The last gear in a small car's drive sits on the rear axle and turns both wheels. Measure along the axle from the inner end of the driving pinion's teeth.

- Pinion: bronze, 8 teeth, module 0.5, 20°, shifted out by 0.4 module. Its teeth run from 0 to 4.2 mm, and its axis is 9.0 mm from the axle's.
- A larger wheel on the pinion's shaft ends at 0 and sweeps to within 2.2 mm of the axle's axis.
- Axle: ground steel, 2.52 mm.
- Room: 7.8 mm radius from 0.1 to 4.7 mm, then 2.8 mm radius to 5.5 mm.
- Torque: 29 mN m at stall, both ways, without slipping on the axle.
- Up to 1,140 rpm, greased.
- Make 10 a year.

Centre distance and module give the tooth count: 2 × 9 / 0.5 - 8 = 28. The teeth are shifted in by 0.4 module to match the pinion, so the tip circle is 14.6 mm and clears the trough by 0.5 mm.

Teeth 2.8 mm wide sit at 1.0 to 3.8 mm, inside the pinion's length and 1 mm clear of the larger wheel. The tooth load is 29 / 7 = 4.1 N, which is light for brass.

The bore is reamed to 2.50 mm, 0.02 mm tight on the axle. A hub of 5 x 1.1 mm lengthens the grip to 3.7 mm, lead-in excluded. At a friction of 0.15 the torque needs only about 5 MPa of pressure, far less than this press gives. The hub must point away from the larger wheel, which would strike its 2.5 mm radius. A lead-in at the hub's mouth starts the axle straight.

Brass C360 turns and hobs cleanly. Blank and bore are cut from the bar first, and the teeth are hobbed on an arbor through the bore.

The model, in CadQuery:

```python
"""Axle gear. Origin in the face from which its hub stands out, at 3.8 mm in the brief; z runs toward the larger wheel."""

import math
import cadquery as cq

BORE_LEAD = 0.2
MODULE, PRESSURE, SHIFT, BACKLASH = 0.5, 20, 0.4, 0.06  # the backlash comes off the wheels
AXLE_TEETH = 28
WHEEL_BORE = 2.5  # reamed, 0.02 tight
AXLE_GEAR_Y, AXLE_GEAR_HUB = (14.8, 17.6), (5, 1.1)  # the teeth's span from the car's centre line, where the brief's 0 lies at 13.8


def size(span):
    return abs(span[1] - span[0])


def gear_outline(teeth):
    """Involute teeth, one of them on +x. Wheels are shifted in."""
    angle = math.radians(PRESSURE)
    pitch = MODULE * teeth / 2
    base, root = pitch * math.cos(angle), pitch - MODULE * (1.25 + SHIFT)
    tip = MODULE * (teeth + 2 - 2 * SHIFT) / 2
    involute = lambda a: math.tan(a) - a
    thick = MODULE * (math.pi / 2 - 2 * SHIFT * math.tan(angle)) - BACKLASH
    half = lambda r: thick / (2 * pitch) + involute(angle) - involute(math.acos(min(1, base / r)))
    polar = lambda r, a: (r * math.cos(a), r * math.sin(a))
    step = 2 * math.pi / teeth
    middle = (2 * base + tip) / 3
    outline = cq.Workplane("XY").moveTo(*polar(root, -half(base)))
    for k in range(teeth):
        a = k * step
        outline = (
            outline.lineTo(*polar(base, a - half(base)))
            .threePointArc(polar(middle, a - half(middle)), polar(tip, a - half(tip)))
            .threePointArc(polar(tip, a), polar(tip, a + half(tip)))
            .threePointArc(polar(middle, a + half(middle)), polar(base, a + half(base)))
            .lineTo(*polar(root, a + half(base)))
            .threePointArc(polar(root, a + step / 2), polar(root, a + step - half(base)))
        )
    return outline.close()


wide, (hub, out) = size(AXLE_GEAR_Y), AXLE_GEAR_HUB
gear = (
    gear_outline(AXLE_TEETH)
    .extrude(wide)
    .faces("<Z")
    .workplane()
    .circle(hub / 2)
    .extrude(out)
    .faces("<Z")
    .workplane()
    .hole(WHEEL_BORE)
)

# A lead-in to the bore at the hub's end
gear = gear.faces("<Z").edges(cq.selectors.RadiusNthSelector(0)).chamfer(BORE_LEAD)

result = gear
```
